Above the pump port in a melting chamber's floor we need a roof that keeps falling spatter and the melt's direct radiation from the valve seal and pump blades below. Taking the port's centre at floor level as datum, the port is 150 mm across, three 5 mm posts on a 144.5 mm circle end 64.5 mm up, and the chamber's wall is a cylinder of 300 mm bore whose axis lies 70 mm in front. A pouring cup in front starts 70 mm above the floor, and its rim, from 80 mm up, reaches back to 85 mm from the datum; the roof works in vacuum, is lifted out for cleaning, and is made 40 times a year.

What falls from above must find no straight way into the port, so the roof has to be wider than the port and close the view between wall and cup. A plain disc of 1.5 mm 304 sheet does it, laser-cut and welded to the posts. Stainless steel stands hot droplets and stays clean in vacuum.

The disc is 166 mm across and sits 5 mm forward of the port's centre. Its back edge is then 83 - 5 = 78 mm behind the centre, 2 mm short of the wall at 80. Centred on the port, the same disc would reach 83 mm and strike the wall.

At the front it reaches 83 + 5 = 88 mm, so the cup's rim overhangs it by 3 mm, and a drop running off the rim lands on the hood. It overlaps the port by 3 mm at the back and 13 mm at the front.

The part in build123d (millimetres):

```python
"""Splash hood. Roofs the pump port, so that neither spatter nor radiation reaches the gate's seal and the pump's blades.

The origin is on the port's axis at the posts' ends, 64.5 mm above the floor; the front is toward -Y.
"""

from build123d import *

SCREEN_T = 1.5
HOOD_D = 166
HOOD_Y = -5


def raised(sketch, z0, z1, on=None, mode=Mode.ADD):
    """Extrudes a sketch from z0 to z1 of a place."""
    plane = Plane(on or Location()).offset(z0)
    extrude(plane * sketch, amount=z1 - z0, dir=plane.z_dir, mode=mode)


def boss(d, z0, z1, points=((0, 0),), on=None, mode=Mode.ADD):
    with BuildSketch() as s:
        with Locations(*points):
            Circle(d / 2)
    raised(s.sketch, z0, z1, on, mode)


with BuildPart() as p:
    boss(HOOD_D, 0, SCREEN_T, [(0, HOOD_Y)])

result = p.part
```
